Design the carrier for a camera head's pan drive. It hangs under the base casting, whose mounting face is the datum plane. Origin is the pan axis, with y toward the motor.

The casting offers M3 threads at (±28, 0) and (±26, 42). Two 3 mm dowels at (±27, 21), their holes cut in one set-up with the bearing's seat, stand 3 mm proud, and their spacing can be out by 0.08 mm. The lower bearing's 32 mm outer ring ends flush with the face and must be kept in. Its inner ring is 23.8 mm across, and a turning 23.5 mm sleeve passes through.

A gear stud with a 7.08 mm press seat goes at (0, 27). The stepper sits on the upper side at (0, 45), with a 22 mm pilot and M3 threads on a 31 mm square. Both gear centres must come out right with no adjustment.

The casting's wall leaves 35 mm of room on the −x side, and the end of the battery leaves 22 mm on the −y side. Tooth load on the stud is about 140 N, and a hanging tripod may pull 50 N on the bearing. 3,000 a year.

The gear centres depend on four features: the two dowel holes, the stud hole and the motor's pilot hole. I ream all of them in one jig, and mill one dowel hole out to a slot there, so nobody sets a mesh at assembly.

One dowel gets a round 3.02 mm hole. The other gets a slot of 3.02 x 3.4 mm along the line between them. It takes up 0.2 mm either way, more than the 0.08 mm scatter, while its flanks still stop the plate turning.

The plate is 3 mm 6061-T6, matching the dowels' standing length. At the pan axis a 28.5 mm hole leaves a 1.75 mm lip under the bearing's outer ring and clears the turning parts.

The outline, 66 mm wide and 88 mm long, follows the screws and tapers past the motor. Laser cutting makes the outline and clearance holes with no die to pay for at 3,000 a year. The stud hole is reamed to 7.06 mm for its press fit, and the pilot hole to 22.03 mm.

A 7.00 mm stud hole would be too tight. Its 0.08 mm of interference is about three times what 6061-T6 takes before it yields, and only 3.5 mm of metal parts it from the pilot hole, which has just 0.03 mm of play to lose. At 7.06 mm, the 0.02 mm of interference that remains is below that limit, and still holds the stud with about 0.7 kN.

The part in FreeCAD (millimetres):

```python
"""Pan plate. z = 0 is its underside; the casting's mounting face, the brief's datum, is at z = 3."""

import FreeCAD as App
import Part
from FreeCAD import Vector
from math import cos, tan

PIN_D = 3
LEAD_IN = 0.3
SLIP = 0.02
PIN_SLOT_W, PIN_SLOT_L = PIN_D + SLIP, 3.4  # of two pins that place a piece, one stands in a slot that points at the other
PAN_MODULE = 0.6
Z_PAN_PINION, Z_PAN_GEAR, Z_PAN_WHEEL = 15, 45, 75
PAN_GEAR_Y = PAN_MODULE * (Z_PAN_WHEEL + Z_PAN_PINION) / 2
PAN_MOTOR_Y = PAN_GEAR_Y + PAN_MODULE * (Z_PAN_GEAR + Z_PAN_PINION) / 2
PAN_PILOT = 22
PAN_MOTOR_SCREWS = [(x, y) for x in (-15.5, 15.5) for y in (-15.5, 15.5)]  # NEMA 16: M3 on a 31 square
TOWER_SHOULDER = 28.5
PAN_PLATE_T = 3
PAN_POSTS, PAN_DOWELS = [(-28, 0), (28, 0), (-26, 42), (26, 42)], [(-27, 21), (27, 21)]
PAN_PLATE = [(33, -6, 5), (33, 46, 5), (21, 67, 4), (-21, 67, 4), (-33, 46, 5), (-33, -6, 5), (-14, -21, 10), (14, -21, 10)]
STUD_SEAT = 7
STUD_HOLE = STUD_SEAT + 0.06  # 0.02 under the stud's 7.08 seat, which 6061-T6 takes without yielding


def outline(corners):
    """A polygon; a third number at a corner is its radius."""
    points = [Vector(x, y, 0) for x, y, r in corners]
    arcs = []
    for i, (x, y, r) in enumerate(corners):
        p = points[i]
        u = (p - points[i - 1]).normalize()
        v = (points[(i + 1) % len(points)] - p).normalize()
        half = u.getAngle(v) / 2
        inward = (v - u).normalize()
        start, end = p - u * (r * tan(half)), p + v * (r * tan(half))
        arcs.append((start, p + inward * (r / cos(half) - r), end))
    edges = []
    for i, (start, middle, end) in enumerate(arcs):
        edges.append(Part.LineSegment(arcs[i - 1][2], start).toShape())
        edges.append(Part.Arc(start, middle, end).toShape())
    return Part.Face(Part.Wire(edges))


def hole(d, at):
    """A hole through the plate."""
    return Part.makeCylinder(d / 2, PAN_PLATE_T + 2, Vector(at[0], at[1], -1))


def lead_in(d, at):
    """The 45 degree lead-in of a reamed hole, d across, at the plate's top."""
    r = round(d + 2 * LEAD_IN, 1) / 2
    return Part.makeCone(0, r, r, Vector(at[0], at[1], PAN_PLATE_T - r))


def slot(length, width, at):
    """A slot through the plate, long in x."""
    x, y = at
    r, c, z = width / 2, (length - width) / 2, -1
    a, b = Vector(x - c, y - r, z), Vector(x + c, y - r, z)
    e, f = Vector(x + c, y + r, z), Vector(x - c, y + r, z)
    wire = Part.Wire([
        Part.LineSegment(a, b).toShape(),
        Part.Arc(b, Vector(x + c + r, y, z), e).toShape(),
        Part.LineSegment(e, f).toShape(),
        Part.Arc(f, Vector(x - c - r, y, z), a).toShape(),
    ])
    return Part.Face(wire).extrude(Vector(0, 0, PAN_PLATE_T + 2))


PAN_PLATE_CUTS = [(TOWER_SHOULDER, (0, 0)), *[(3.4, at) for at in PAN_POSTS], *[(3.4, (x, PAN_MOTOR_Y + y)) for x, y in PAN_MOTOR_SCREWS]]
PAN_PIN_HOLE, PAN_SLOT = PAN_DOWELS  # one dowel places the plate, the other clocks it
PAN_PLATE_HOLES = [(STUD_HOLE, (0, PAN_GEAR_Y)), (PAN_PILOT + 0.03, (0, PAN_MOTOR_Y)), (PIN_D + SLIP, PAN_PIN_HOLE)]

plate = outline(PAN_PLATE).extrude(Vector(0, 0, PAN_PLATE_T))
for d, at in PAN_PLATE_CUTS + PAN_PLATE_HOLES:
    plate = plate.cut(hole(d, at))
plate = plate.cut(slot(PIN_SLOT_L, PIN_SLOT_W, PAN_SLOT))
for d, at in [(PAN_PILOT + 0.03, (0, PAN_MOTOR_Y)), *[(PIN_D + SLIP, at) for at in PAN_DOWELS]]:
    plate = plate.cut(lead_in(d, at))

result = plate
Part.show(result)
```
